- Hand knob that loads the spring behind a saw blade's guide roller, and backs off to free the blade.
- Datum: blade centre; distances run outward along the roller's axis.
- Fixed aluminium tube: M36 x 1.5 inside from 200 to 214, where it ends, 43 mm across.
- Sliding roller holder: 34.45 mm across up to 199.5, 29.5 mm across from there to 208, then a 16 mm pin ending at 231.
- Spring round the pin: 24 mm outside, 208 to 231, 380 N. On its end lies a 17 x 30 x 1 thrust washer.
- The knob must stop the pin after 1 mm of outward travel.
- A shoulder screw in the pin (shoulder 6 mm, 12 long; head 10 mm) must keep the knob on and stop it after 7 mm of backing off.
- Grease is pumped in behind the thread and needs a way out.
- Slurry, gloved hands.
- Make 6,000 a year.

The knob is a cup that screws into the tube and swallows the spring. Its 30.2 mm bore passes over the holder's 29.5 mm part and centres the thrust washer. The floor lies at 232, so the pin meets it after 1 mm. The rim ends at 201, 1.5 mm from the holder's shoulder, so the pin lands first.

The floor is 4 mm thick and ends at 236. The screw's head sits at 243, which gives the 7 mm of travel. By then only 0.5 mm of squeeze, about 25 N, is left in the spring. The 6.6 mm hole round the shoulder also lets surplus grease out.

Turning against 380 N takes about 1.8 N m at a friction of 0.15. A 44 mm head with six flutes, 3 mm deep, gives a wet glove that grip.

The thread is 10 mm long and ends in a relief, so the head can close on the tube. The wall there is 1.8 mm, loaded to about 2 MPa. It is turned from 6061-T6 with thread and bore in one chucking, then milled and anodised.

CAD program (CadQuery, mm):

```python
"""Tension knob."""

import cadquery as cq

ROLLER_BEARING = (10, 26, 8)
ROLLER_COLLAR = (181, 196)
GUIDE_SPRING = dict(wire=3.5, outer=24, active_coils=3, free_length=30.5, fitted_length=23)  # 380 N each
KNOB_THREAD = 36
KNOB_D = 44
KNOB_AT = 201
KNOB_FLOOR = 4
KNOB_SCREW = (6, 12)
BARREL_END = 215


def turned(profile):
    """A solid of revolution about z through points (diameter, z)."""
    return (
        cq.Workplane("XZ")
        .polyline([(d / 2, z) for d, z in profile])
        .close()
        .revolve(360, (0, 0), (0, 1))
    )


BEARINGS_END = ROLLER_COLLAR[1] + ROLLER_BEARING[2]
HOLDER_END = BEARINGS_END + 4
SPRING_END = HOLDER_END + GUIDE_SPRING["fitted_length"]
THRUST_WASHER = (17, 30, 1)
FLOOR_AT = SPRING_END + THRUST_WASHER[2]
TUBE_END, KNOB_END, KNOB_BORE, KNOB_HOLE, KNOB_RELIEF = BARREL_END - 1, FLOOR_AT + KNOB_FLOOR, THRUST_WASHER[1] + 0.2, KNOB_SCREW[0] + 0.6, (33.8, 3)
FLUTES, FLUTE_D, FLUTE_AT = 6, 12, 25
KNOB_PROFILE = [
    (KNOB_THREAD - 2, KNOB_AT),
    (KNOB_THREAD, KNOB_AT + 1),
    (KNOB_THREAD, TUBE_END - KNOB_RELIEF[1]),
    (KNOB_RELIEF[0], TUBE_END - KNOB_RELIEF[1]),
    (KNOB_RELIEF[0], TUBE_END),
    (KNOB_D, TUBE_END),
    (KNOB_D, KNOB_END - 2),
    (KNOB_D - 4, KNOB_END),
]

knob = turned([(KNOB_HOLE, FLOOR_AT), (KNOB_BORE, FLOOR_AT), (KNOB_BORE, KNOB_AT), *KNOB_PROFILE, (KNOB_HOLE, KNOB_END)])
flutes = (
    cq.Workplane("XY", origin=(0, 0, TUBE_END))
    .polarArray(FLUTE_AT, 0, 360, FLUTES)
    .circle(FLUTE_D / 2)
    .extrude(KNOB_END - TUBE_END)
)

result = knob.cut(flutes)
```
